- Closes the front of an actuator's guide tube, guides the rod and stops it at full reach.
- Datum: the tube's front end, z = 0, forwards positive, on the rod's axis.
- Tube: outside 16 mm round with flats 12 apart. Bore 14.4 mm round, flats 10.4 apart, and a third flat wall 4.6 mm from the axis on the circuit's side. Two 3 mm holes through the flats at z = -3, for locking.
- Rod: 9 mm anodised aluminium, 15 mm/s, greased; play about 0.05 mm a side.
- The rod's slider must be stopped at z = -5.25, with up to an estimated 190 N if the electric cut-off fails.
- Contact fingers 4.2 mm wide run beside the rod and reach z = 0.6. A board 6 x 0.8 mm, its face 5.5 mm from the axis, ends at z = 0.5.
- A clevis comes as near as z = 2.5.
- Spray; 100,000 a year.

Bearing, stop and cover can be one moulding if the plastic slides well, so the cap is acetal and needs no separate bush.

The flange follows the tube's outline and is 2 mm thick, which leaves 0.5 mm to the clevis. The spigot fills the tube's bore, 0.01 mm tight a side, and is 5.25 mm long, so that its end face is the stop. With the flange it gives the rod 7.05 mm of straight bush. The bore is 9.1 mm and has no draft, since a taper would spoil the play; a 0.2 mm lead-in finishes the mouth.

A slot 5 mm wide through the spigot lets the contact fingers pass. In the flange's rear face a pocket 1 mm deep takes their tips and the board's end, with at least 0.4 mm to spare.

Cross holes of 2.2 mm at z = -3 line up with the tube's larger ones for the locking pieces. Slides in the mould form them.

CAD program (build123d, mm):

```python
"""Front cap."""

from build123d import *

NOSE_R = 0.6
EDGE_R = 0.3
DRAFT = 0.5
RIB = 1.2
FIT, PLAY, RUN = 0.05, 0.1, 0.15  # close fits, moulded seats, room round extrusion and board
TUBE_W, TUBE_H, TUBE_END, CAP_T = 16, 12, 73, 2
STUD_EDGE = 3
ROD_D = 9
STROKE = 30
OVERRUN = 1.5  # from each cut-off to its hard stop; the rod coasts 0.8
TUBE_WALL = 0.8
POCKET_L, STUD_PILOT, CAP_PRESS, LEAD_IN = 1, 2.2, 0.01, 0.2
MOTOR_X = 18
PLATE_T = 0.8
FRONT_AT = 6.5
GEARBOX_L = FRONT_AT + PLATE_T
BEARING_W = 4
BULKHEAD_X = MOTOR_X + GEARBOX_L + FIT
BEARING_X = BULKHEAD_X + RIB
STOP_X = BEARING_X + BEARING_W + RIB  # the rib that is the rear hard stop
SLIDER_L = 3
SPIGOT_L = TUBE_END - STOP_X - STROKE - 2 * OVERRUN - SLIDER_L  # its end is the front hard stop
BOARD_T = 0.8
BOARD_W = 6
BOARD_FACE = 5.5
GROOVE_LIP, GROOVE_MOUTH = 0.7, 5


def flatted(d, across):
    """A circle with two flats."""
    with BuildSketch() as section:
        Circle(d / 2)
        Rectangle(d, across, mode=Mode.INTERSECT)
    return section.sketch


def turned(*outline):
    """A solid of revolution about z from (diameter, z) corners."""
    with BuildPart() as part:
        with BuildSketch(Plane.XZ):
            Polygon(*[(d / 2, z) for d, z in outline], align=None)
        revolve(axis=Axis.Z)
    return part.part


def tube_room(play):
    """The tube's inside without the board's groove, less play a side."""
    with BuildSketch() as room:
        add(flatted(TUBE_W - 2 * TUBE_WALL - 2 * play, TUBE_H - 2 * TUBE_WALL - 2 * play))
        split(bisect_by=Plane.YZ.offset(2 * PLAY + GROOVE_LIP - BOARD_FACE + play))
    return room.sketch


def cap_pocket():
    """Room in the flange for the ends of wiper and board."""
    with BuildPart() as pocket:
        with BuildSketch():
            Rectangle(BOARD_FACE, GROOVE_MOUTH, align=(Align.MAX, Align.CENTER))
            with Locations((-BOARD_FACE - BOARD_T / 2, 0)):
                Rectangle(BOARD_T + 2 * RUN, BOARD_W + 2 * RUN)
        extrude(amount=POCKET_L)
    return pocket.part


def bush_bore():
    """Straight, with a lead-in at the mouth."""
    bore = ROD_D + 2 * FIT
    return turned((0, -SPIGOT_L), (bore, -SPIGOT_L), (bore, CAP_T - LEAD_IN), (bore + 2 * LEAD_IN, CAP_T), (0, CAP_T))


with BuildPart() as cap:
    with BuildSketch() as flange:
        add(flatted(TUBE_W, TUBE_H))
        fillet(flange.vertices(), NOSE_R)
    extrude(amount=CAP_T)
    fillet(cap.edges().group_by(Axis.Z)[-1], EDGE_R)
    extrude(tube_room(-CAP_PRESS), amount=SPIGOT_L, dir=(0, 0, -1))
    chamfer(cap.edges().group_by(Axis.Z)[0], LEAD_IN)
    with BuildSketch():  # way for the wiper
        Rectangle(TUBE_W / 2, GROOVE_MOUTH, align=(Align.MAX, Align.CENTER))
    extrude(amount=-SPIGOT_L, taper=-DRAFT, mode=Mode.SUBTRACT)
    add([cap_pocket(), bush_bore()], mode=Mode.SUBTRACT)
    with Locations(Plane.XZ):
        with Locations((0, -STUD_EDGE)):
            Hole(STUD_PILOT / 2)

result = cap.part
```
